- Closes the front end of a drone's fuselage and holds two obstacle cameras and a 60 GHz radar.
- Datum: middle of the lower edge of the fuselage's front rim. The rim is 109 mm wide and crowned, 30 mm high in the middle; its lower corners are cut 11 x 7 mm, its upper ones 10 x 7 mm and rounded at 9 and 16 mm. Up to 15 mm it belongs to the body, which is bedded to the cap in sealant; above that it belongs to the removable top cover, which closes on a foam strip in a 0.5 mm gap.
- Cameras: axes 44 mm to each side and 14 mm up, looking forward. Their flanges, 14 mm across, seat 10 mm ahead of the rim, and their fisheye lenses stand 2.6 mm ahead of that seat. The barrels are 11 mm, with a 1.5 mm rib on the outboard side, and enter from the front.
- Radar: 16 mm wide, 11 mm high, centred 16.8 mm up. It is bonded inside and looks forward through the cap.
- The fuselage floor, 2.7 mm above the datum, has two screw holes 6 mm behind the rim and 14 mm to each side. Thread-forming 2.2 mm screws come up through them.
- Rain, -20 to 50 °C, light knocks.
- 500 a year.

The radar has to see through the cap, which rules out metal. PC-ABS passes its signal and takes knocks in the cold. But a half wave at 60 GHz is about 1.5 mm long in it, so a 2 mm front wall would be near the worst thickness and throw back nearly a fifth of the signal. A pocket inside, 0.5 mm deep, therefore thins the wall to 1.5 mm over the radar's 16 x 11 mm. At 500 a year a mould pays, and the shape suits one straight pull along the fuselage: a shallow bowl, 14 mm deep, with 2 mm walls that lean inward toward the front.

Each camera sits in a 3 mm thick seat with an 11.1 mm hole. A notch beside the hole takes the barrel's rib, so the picture cannot be fitted turned. The recess ahead of the flange widens at 30° a side, and the lens looks out over its rim. Toward the middle, the cap's front edge lies 11 mm from the lens's axis and 1.4 mm ahead of the lens, so it shows in the picture beyond about 80° off the axis. Two low ribs place the radar in its pocket in the flat front wall while its adhesive sets.

Two lugs, 4.6 mm square, reach back over the fuselage floor to meet the screws. Their 1.8 mm pilot holes run across the mould's pull, so they are drilled in a jig instead of needing slides.

The cap's rear edge follows the top cover: 21 mm up at the sides, 28 mm up at 44 mm from the middle, and 30 mm up in the middle, with corners rounded at 9 and 16 mm. A flat top, 29.3 mm up, would lie about 1 mm low in the middle, and its upper corners, cut 10 x 9 mm, would stand about 1.5 mm proud, so the 2 mm edges that keep the rain out would overlap by only about half. The skin ahead falls away from the edge, so that it doesn't catch in the mould's straight pull: at 39 mm from the middle the edge is 28.3 mm up, and the skin 7 mm ahead of it 27 mm. Only the camera bosses stand out past the edge, by up to 1.5 mm at the sides.

The part in CadQuery (millimetres):

```python
"""Nose cap, in the aircraft's coordinates: the nose points to -x and z is up.

The brief's datum lies at x = -224, y = 0, z = 210.
"""

import math
import cadquery as cq

WALL, DRAFT, DEEP_DRAFT = 2.0, 1.0, 0.55
SIDES = (-1, 1)  # left, right
PILOT = 1.8
HALF = 54.5
NOSE_X = -224
LIP = (NOSE_X, 210)
NOSE_CHAMFER = (11, 7)
NOSE_CAP_SCREWS = [(-218, 14, 210.7)]
NOSE_TIP, NOSE_CAMERA = -238, (-234, 44, 224)
RADAR = (16, 11, 4.2)
CAMERA_D = 11
CAMERA_RIM = 14
CAMERA_KEY, FENCE_H = 1.5, 1.5  # the rib that clocks a camera, and the fences that place a radar
RADAR_WALL = 1.5  # half a wave at 60 GHz in PC-ABS
RADAR_PLACE = (NOSE_TIP + WALL, 0, 226.8)


def tan(degrees):
    return math.tan(math.radians(degrees))


def both(points):
    """Each point on the left and on the right."""
    return [(p[0], s * p[1], *p[2:]) for p in points for s in SIDES]


def outline(x, points):
    """A polygon of (y, z, corner radius) points at a station."""
    corners = [cq.Vector(x, y, z) for y, z, _ in points]
    face = cq.Face.makeFromWires(cq.Wire.makePolygon(corners, close=True))
    for corner, (_, _, r) in zip(corners, points):
        vertex = min(face.Vertices(), key=lambda v: (v.Center() - corner).Length)
        face = face.fillet2D(r, [vertex])
    return face.outerWire()


def inset(points, by):
    """The counterclockwise polygon with each side moved inward."""
    spots = [cq.Vector(p[0], p[1]) for p in points]
    sides = [(b - a).normalized() for a, b in zip(spots, spots[1:] + spots[:1])]
    moved = [p + (sides[i] - sides[i - 1]) * (by / sides[i - 1].cross(sides[i]).z) for i, p in enumerate(spots)]
    return [(m.x, m.y, *p[2:]) for m, p in zip(moved, points)]


def rib(width, height, y, z, tip, root):
    """A rib with draft on the radar's wall: width and height are its size at the tip."""
    grow = 2 * abs(tip - root) * tan(DEEP_DRAFT)
    return (
        cq.Workplane("YZ", origin=(RADAR_PLACE[0] + tip, RADAR_PLACE[1] + y, RADAR_PLACE[2] + z))
        .rect(width, height)
        .workplane(offset=root - tip)
        .rect(width + grow, height + grow)
        .loft(ruled=True)
    )


def turned(at, profile):
    """A revolve of (diameter, x) corners about a camera's axis."""
    return (
        cq.Workplane("XY", origin=at)
        .polyline([(x, diameter / 2) for diameter, x in profile])
        .close()
        .revolve(360, (0, 0, 0), (1, 0, 0))
    )


def nose_skin(wall=0.0):
    """Its rear section follows the top cover, whose crown falls by 3 degrees to each side."""
    def section(x, half, low, high, foot_r, shoulder_r, crown_r):
        right = [(half - NOSE_CHAMFER[0], low, foot_r), (half, low + (high - low) * 0.23, foot_r),
                 (half, low + (high - low) * 0.7, shoulder_r), (half - 10.5, high - (half - 10.5) * tan(3), crown_r)]
        return outline(x, inset([*right, (0, high, 200), *[(-y, z, r) for y, z, r in right[::-1]]], wall))
    rows = [(NOSE_X + wall, HALF, LIP[1], 240.3, 5, 9, 16), (-231, 51, 212.5, 239.1, 5, 8, 14),
            (-235 + wall / 2, 44, 215.5, 237.4, 4, 6, 10), (NOSE_TIP + wall, 33, 219, 235.2, 3, 3, 6)]
    return cq.Workplane(obj=cq.Solid.makeLoft([section(*row) for row in rows], False))


def camera_boss(at, height, foot):
    """A round boss that ends in a raised rim round the lens."""
    boss = turned(at, [(0, height), (foot, height), (foot - 2, 1.6), (CAMERA_RIM + 3, 1), (CAMERA_RIM + 2, 0), (0, 0)])
    return boss.edges(cq.selectors.RadiusNthSelector(-2)).fillet(1.5)


cap = nose_skin()
for at in both([NOSE_CAMERA]):
    cap = cap.union(camera_boss(at, NOSE_X - at[0], 24))
cap = cap.cut(nose_skin(WALL))

middle = nose_skin(WALL / 2)
for x, y, z in both([NOSE_CAMERA]):
    seat = turned((x, y, z), [(0, 3), (19, 3), (19 + 12 * tan(DRAFT), -3), (0, -3)])
    opening = turned((x, y, z), [
        (0, -5), (CAMERA_RIM + 0.5 + 10 * tan(30), -5), (CAMERA_RIM + 0.5, 0),
        (CAMERA_D + 0.1, 0), (CAMERA_D + 0.1, 3),
        (16, 3), (16 + 20 * tan(DRAFT), 13), (0, 13),
    ])
    # The notch for the rib on a camera's barrel
    key = (
        cq.Workplane("YZ", origin=(x, y + math.copysign(CAMERA_D / 2, y), z))
        .circle((CAMERA_KEY + 0.1) / 2)
        .extrude(3)
    )
    cap = cap.union(seat.intersect(middle)).cut(opening).cut(key)

# The radar's pocket thins the front wall
wide, high = (size + 0.2 for size in RADAR[:2])
cap = cap.cut(rib(wide, high, 0, 0, RADAR_WALL - WALL, 0.5))
# Two ribs between which a radar is bonded
for s in SIDES:
    cap = cap.union(rib(12, 1, 0, s * (RADAR[1] / 2 + 0.65), FENCE_H, -1))

# Two lugs reach into the body and take screws from below
for x, y, z in both(NOSE_CAP_SCREWS):
    lug = (
        cq.Workplane("YZ", origin=(x + 3, y, z + WALL + 2.36))
        .rect(4.6, 4.6)
        .workplane(offset=NOSE_TIP - (x + 3))
        .rect(4.6 + 0.44, 4.6 + 0.44)
        .loft(ruled=True)
    )
    block = (
        cq.Workplane("XY", origin=(NOSE_X, y, z))
        .box(x + 3 - NOSE_X, 8, 9, centered=(False, True, False))
    )
    pilot = cq.Workplane("XY", origin=(x, y, z)).circle(PILOT / 2).extrude(8)
    cap = cap.union(lug.intersect(middle.union(block))).cut(pilot)

result = cap
```
